A small air cylinder in a robot tool changer needs its open end closed, 800 times a year. Measure from the shoulder at the mouth of its 9.5 mm bore.

Outside the shoulder is a recess 1.5 mm deep and 11 mm across, with two flats 10.1 mm apart. A retaining ring with a 9.6 mm opening lies directly on top of the recess. There is 5.5 mm from the shoulder to the plate's rim.

Inside, the piston comes to rest 3.2 mm below the shoulder, against your part. A spring with a 4.0 mm inside diameter pushes there with 10 N and needs centring. Air at up to 6.9 bar enters through your part from an M3 fitting, sealed by a 7.5 × 1 O-ring. The fitting must not turn the part when it is tightened. The returning piston must be braked by the air it drives out here.

The load is small: 70.9 mm² × 0.69 = 49 N of air plus 10 N of spring. Aluminium 7075-T6 is enough, turned from bar with two flats milled afterwards.

The plug is 9.45 mm in diameter and 3.2 mm long, so its end is the piston's stop. Its groove is 7.8 mm in diameter, which squeezes the 1 mm O-ring by 15 percent. The flange is 10.8 mm across and 1.5 mm thick, and fills the recess up to the ring. Flats 10.0 mm apart take the fitting's tightening torque.

A 3.6 mm nose, 2 mm long, centres the spring. Outside, a 5.4 mm boss passes through the ring's opening and gives the M3 thread 4.5 mm of depth. The port is blind except for a 0.6 mm orifice, which throttles the air leaving ahead of the piston.

The model, in CadQuery:

```python
"""End cap."""

import cadquery as cq

BORE_D = 9.5
AIR_D = 3  # air port, M3 x 0.5
CAP_D, CAP_T, CAP_BOSS_D, CAP_BOSS_H = 10.8, 1.5, 5.4, 1.3
CAP_FLATS, CAP_PLUG_D, CAP_PLUG_L, CAP_NOSE_D, CAP_NOSE_L = 10, 9.45, 3.2, 3.6, 2  # the nose centres the spring
AIR_CORE_D, AIR_THREAD_L, AIR_DRILL_L = 2.5, 4.5, 5.4
ORIFICE_D = 0.6  # holds the piston to about 0.6 m/s, so that it doesn't hammer cap and ring
GROOVE_D = 7.8
GROOVE_W = 1.3
GROOVE_LIP = 0.5
LEAD = 0.2
CAP_GROOVE = -CAP_PLUG_L + GROOVE_LIP + GROOVE_W / 2


def oring_groove():
    return (
        cq.Workplane("XY", origin=(0, 0, -GROOVE_W / 2))
        .circle(BORE_D / 2)
        .circle(GROOVE_D / 2)
        .extrude(GROOVE_W)
    )


groove = oring_groove()
plug = cq.Workplane("XY").circle(CAP_PLUG_D / 2).extrude(-CAP_PLUG_L).faces("<Z").edges().chamfer(LEAD)
nose = cq.Workplane("XY").circle(CAP_NOSE_D / 2).extrude(-(CAP_PLUG_L + CAP_NOSE_L))
flange = (
    cq.Workplane("XY")
    .circle(CAP_D / 2)
    .extrude(CAP_T)
    .intersect(cq.Workplane("XY").box(CAP_FLATS, 2 * CAP_D, CAP_T, centered=(True, True, False)))
)
boss = cq.Workplane("XY").circle(CAP_BOSS_D / 2).extrude(CAP_T + CAP_BOSS_H)

cap = (
    plug.union(nose)
    .union(flange)
    .union(boss)
    .faces(">Z")
    .workplane(origin=(0, 0, 0))
    .cboreHole(AIR_CORE_D, AIR_D, AIR_THREAD_L, AIR_DRILL_L)
    .faces(">Z")
    .workplane(origin=(0, 0, 0))
    .hole(ORIFICE_D)
    .cut(groove.translate((0, 0, CAP_GROOVE)))
)

result = cap
```
